Beside a robot's wrist joint, two Ø2.8 mm leads and a Ø2.2 mm earth wire lie in a flat coil of 27 mm mean radius, which winds and unwinds as the wrist pitches by ±120°. Next to the coil is the steel flange of a bearing trunnion, Ø61 mm with a Ø22 mm bore and four countersunk screws on Ø52 mm, and the leads must not chafe on it; a snap-in bush with a Ø26 mm rim goes into the bore and can hold something thin under it. It runs dry and indoors, and 1,500 are wanted each year.

The coil sweeps right over the screws on Ø52 mm, and their sockets and edges would wear the insulation. A smooth flat disc between them is enough.

I choose PET sheet, 0.5 mm thick: it is slippery and tough, and stiff enough to bridge the sunk screw heads. A steel-rule die cuts it from strip at little cost, and the die itself is cheap.

The outside is Ø62 mm. It covers the flange's edge by 0.5 mm, and in the coil's middle position the coil too: at 27 mm mean radius, its outermost lead reaches about 30 mm.

The hole is Ø22.2 mm, just over the bush's body. The bush's Ø26 mm rim overlaps it by 1.9 mm all round and holds the disc down, so it needs no glue or screws.

CAD program (CadQuery, mm):

```python
"""Slip disc."""

import cadquery as cq

STUB5_BORE = 22
SLIP_DISC = (STUB5_BORE + 0.2, 62, 0.5)  # covers the wrist trunnion and its countersunk screws, under the J5 coil

bore, outside, thick = SLIP_DISC
disc = cq.Workplane("XY").circle(outside / 2).circle(bore / 2).extrude(thick)

result = disc
```
